The tail of a walk-behind machine needs a bumper round the left half of its rear deck. Origin on the floor under the steering axis, x forward, y left.

- The deck is 20 mm thick with its top at 535 mm. Its edge runs through (317, 393), (32, 268), (−168, 244) and (−219, 158), then straight across to the centre line, where the right half of the bumper begins. Its corners are rounded 8 mm.
- Steel weights hang under the deck down to 440 mm and must be hidden.
- The steered wheels turn below; their tyres reach 406 mm.
- At the front end, the bumper also screens the corner of the battery bay, whose wall stands at x 320, down to 130 mm.
- A 1 t lashing ring is welded to the outside at x −4, 515 mm high.
- It takes knocks from walls and door frames.

Quantity: 100 a year, without special tools.

One strip of 6 mm S235, laser-cut and bent on the brake, follows the deck's edge. Mild steel bends easily and dents rather than cracks. Three bends of about 17°, 53° and 30° with an 8 mm inside radius make the four flats, and the radius suits the deck's rounded corners.

The band runs from 535 to 440 mm. It ends level with the weights, so they are hidden, and 34 mm above the tyres. The deck's edge backs its top 20 mm and takes the weld, and the lashing ring sits at the deck's lower edge, where the strip is held.

The first flat carries a leg down to 130 mm beside the bay. The leg tapers from about 63 mm wide at the band to 9 mm at its foot, with a 45 mm radius where it meets the band. That forms the wheel arch in the same cut, without another piece.

Held only by the deck, the leg is too weak for knocks. Where it meets the band its section modulus is 63 × 6² / 6 = 378 mm³, so at 235 MPa a push of 235 × 378 / 310, or about 290 N, on its foot bends it for good. Its front edge stands less than 1 mm from the bay's wall and is therefore welded to it from behind: 30 mm of 4 mm fillet at the foot, and again every 100 mm up to the band. A push on the foot then acts at most 9 mm from a weld, not 310 mm from the band. With a throat of 2.8 mm, that weld's section modulus is 30 × 2.8² / 6 = 39 mm³, so the foot bears 235 × 39 / 9, or about 1000 N.

The part in CadQuery (millimetres):

```python
"""Left skirt. Bumper round the rear deck, with the gusset of the wheel arch.
The gusset's front edge is welded to the bay's wall from behind."""

import math
import cadquery as cq

HALF = 400  # half the body's width
FLOOR_Z = 130
RAIL_Z = 440
DECK_Z = 535
BAY_X0 = 320
WALL = 6
WALL_R = 8
SKIRT_PLAN = [(BAY_X0 - 3, HALF), (30, 274), (-172, 250), (-225, 160), (-225, 0)]
ARCH = [(0.2, RAIL_Z, 45), (0.03, FLOOR_Z), (0, FLOOR_Z)]  # share of the first facet's length, height, radius


def inset(path, by):
    """The open path moved to its left, with mitred corners."""
    normals = []
    for a, b in zip(path, path[1:]):
        length = math.dist(a, b)
        normals.append(((a[1] - b[1]) / length, (b[0] - a[0]) / length))
    moved = []
    for (x, y), m, n in zip(path, normals[:1] + normals, normals + normals[-1:]):
        scale = by / (1 + m[0] * n[0] + m[1] * n[1])
        moved.append((x + (m[0] + n[0]) * scale, y + (m[1] + n[1]) * scale))
    return moved


# Folded band round the deck
inner = inset(SKIRT_PLAN, WALL)
band = (
    cq.Workplane("XY", origin=(0, 0, RAIL_Z))
    .polyline(SKIRT_PLAN + inner[::-1])
    .close()
    .extrude(DECK_Z - RAIL_Z)
)

# The first bend turns outward, the other two inward
bends = [
    (SKIRT_PLAN[1], WALL_R),
    (inner[1], WALL_R + WALL),
    (inner[2], WALL_R),
    (SKIRT_PLAN[2], WALL_R + WALL),
    (inner[3], WALL_R),
    (SKIRT_PLAN[3], WALL_R + WALL),
]
for (x, y), radius in bends:
    corner = cq.selectors.NearestToPointSelector((x, y, (RAIL_Z + DECK_Z) / 2))
    band = band.edges("|Z").edges(corner).fillet(radius)

# Gusset of the wheel arch, in the plane of the first facet
(ax, ay), (bx, by) = SKIRT_PLAN[:2]
length = math.dist(SKIRT_PLAN[0], SKIRT_PLAN[1])
facet = cq.Plane(origin=(ax, ay, 0), xDir=(bx - ax, by - ay, 0), normal=(by - ay, ax - bx, 0))
arch = [(share * length, z) for share, z, *_ in ARCH]
arch_corner = facet.toWorldCoords((*arch[0], -WALL / 2)).toTuple()
gusset = (
    cq.Workplane(facet)
    .polyline([(length / 2, DECK_Z), (length / 2, RAIL_Z), *arch, (0, DECK_Z)])
    .close()
    .extrude(-WALL)
    .edges(cq.selectors.NearestToPointSelector(arch_corner))
    .fillet(ARCH[0][2])
)

result = band.union(gusset)
```
